Guests' drinks tip over in our delivery robot. Design a loose tray for the compartment's floor that keeps at least half a litre with the robot level and lifts out for washing. Measured from the middle of the floor's front edge, the floor is 334 deep; it is 330 wide at the front and 323 at the back, and rises toward the back by 0.6 degrees. Where the floor meets the side walls there is a radius of 17 at the front, and at the back wall one of 9. A lip 6 high stands just in front. The load is 10 kg of goods, spread on the tray, which is supported all over by the floor. A parcel 260 wide and 280 deep must stand flat in it. It meets food, drinks and hot washing-up water. We need 3,000 a year, plus spares.

The floor carries the goods, so the tray only has to hold liquid and keep its shape. Polypropylene stands drinks and hot water. A shallow open shape suits vacuum forming over one raised tool, which costs far less than an injection mould.

The rim is 316 x 330, which leaves 3 mm or more at the walls. At 14 high and 1.8 thick, the tray holds about 31 x 32 x 1 cm, or 1 litre, with the floor's slope taken off.

The walls lean by 12 degrees, so the sheet releases from the tool. The bottom edge has R10: a sharp edge would ride up on the floor's R17 corner and leave the tray rocking. The flat inside is still about 294 x 308, enough for the parcel. The rim is trimmed plain, with no flange to catch bags.

The part in FreeCAD (millimetres):

```python
"""Spill tray. Origin: the middle of its underside, which lies 166 behind the middle of the floor's front edge; z points up from the floor."""

import math

import FreeCAD as App
import Part
from FreeCAD import Vector

TRAY_SIZE, TRAY_H, TRAY_T, TRAY_DRAFT, TRAY_R = (316, 330), 14, 1.8, 12, 10


def rounded_rectangle(width, length, radius, z):
    x, y = width / 2 - radius, length / 2 - radius
    centres = [(x, y), (-x, y), (-x, -y), (x, -y)]
    arcs = [
        Part.makeCircle(radius, Vector(cx, cy, z), Vector(0, 0, 1), 90 * i, 90 * (i + 1))
        for i, (cx, cy) in enumerate(centres)
    ]
    edges = []
    for i, arc in enumerate(arcs):
        following = arcs[(i + 1) % 4]
        edges += [arc, Part.makeLine(arc.Vertexes[-1].Point, following.Vertexes[0].Point)]
    return Part.Wire(edges)


def tray_body(inset):
    w, length = (v - 2 * inset for v in TRAY_SIZE)
    radius = 25 - inset
    draft = (TRAY_H - inset) * math.tan(math.radians(TRAY_DRAFT))
    bottom = rounded_rectangle(w - 2 * draft, length - 2 * draft, radius - draft, inset)
    top = rounded_rectangle(w, length, radius, TRAY_H)
    body = Part.makeLoft([bottom, top], True, True)
    bottom_edges = [e for e in body.Edges if e.CenterOfMass.z < inset + 0.01]
    return body.makeFillet(TRAY_R - inset, bottom_edges)


tray = tray_body(0).cut(tray_body(TRAY_T))

result = tray
Part.show(result)
```
